A shaft leaves an emulsion tank through its back wall, half under the liquid. Your part holds the shaft seal and keeps the tank tight around it.

Datum is the tank's inner face. Wall and frame together are 18 mm thick, with a 73 mm hole. Behind them a cast housing begins, with a 72 H7 bore and four M8 threads on a 90 mm circle at 45°; wall and frame have 9 mm holes in line with them. The bearing's outer ring starts 26 mm behind the datum and must stay free to float. The housing's front face has a drain channel, 6 mm wide and 3 mm deep, running down from the bore.

The seal is 45 × 62 × 8 and runs on a 45 mm sleeve at 906 rpm. A disc turning with the shaft has its back face 25 mm in front of the datum. Whatever passes the seal must show, not reach the bearing. Soap emulsion, 40 °C. Eighty a year.

Constant emulsion calls for 304 stainless, and a round part with concentric seats calls for turning. The seal must run true to the shaft, so the cap centres in the bearing's own bore: a 71.95 mm spigot, 23 mm long, enters the housing by 5 mm and stops 3 mm short of the bearing.

The flange is 120 mm across and 20 mm thick, 5 mm clear of the disc. Its front holds the seal in a 62 mm seat, 8 mm deep.

The screws pass through the tank wall, so they could leak too. A groove from 104 to 114 mm diameter puts the O-ring outside them; at 3.1 mm deep it squeezes a 4 mm cord by 0.9 mm. Counterbores 9.5 mm deep sink the M8 heads with a 1 mm sealing ring under each.

Behind the seal, a 4 mm hole drilled downward opens into the housing's drain channel, ahead of the bearing.

CAD program (CadQuery, mm):

```python
"""Seal cap. z runs backward along the shaft, from 6 mm behind the tank's inner face; +Y is down."""

import cadquery as cq

CLEAR = {4: 4.5, 5: 5.5, 6: 6.6, 8: 9, 10: 11, 12: 13.5, 16: 17.5}  # clearance holes, ISO 273
COUNTERBORE = {6: 11, 8: 14}
WALL = 12
TANK_T = 6
B6207 = (35, 72, 17)
CORE_D = 64
CONE_BEARING_Y = (20, 395)
SPIGOT_GAP = 3
CAP_D, CAP_Y, CAP_PCD, CAP_SINK = 120, -26, 90, 9.5
SEAL = (45, 62, 8)
CAP_GROOVE = (104, 114, 3.1)


def half_section(points):
    """Half the section of a turned piece, from (diameter, z) corners."""
    return cq.Workplane("XZ").polyline([(d / 2, z) for d, z in points]).close()


face, spigot, end, (inner, outer, depth) = -TANK_T, B6207[1] - 0.05, CONE_BEARING_Y[0] - SPIGOT_GAP, CAP_GROOVE
groove = [(outer, face), (outer, face - depth), (inner, face - depth), (inner, face)]
cap = half_section([
    (SEAL[1], CAP_Y + 1.2), (SEAL[1] + 1, CAP_Y),
    (CAP_D - 2 * 1.5, CAP_Y), (CAP_D, CAP_Y + 1.5), (CAP_D, face),
    *groove,
    (spigot, face), (spigot, end - 1), (spigot - 2 * 1, end),
    (CORE_D, end), (CORE_D, end - 8),
    (54, end - 8), (54, CAP_Y + SEAL[2]), (SEAL[1], CAP_Y + SEAL[2]),
]).revolve(360, (0, 0, 0), (0, 1, 0))

cap = (
    cap.faces("<Z").workplane(origin=(0, 0, CAP_Y))
    .polarArray(CAP_PCD / 2, 45, 360, 4)
    .cboreHole(CLEAR[8], COUNTERBORE[8], CAP_SINK)
)

# weep hole
weep = cq.Workplane("XZ", origin=(0, 0, WALL + 0.5)).circle(4 / 2).extrude(-CAP_D / 2)

result = cap.cut(weep)
```
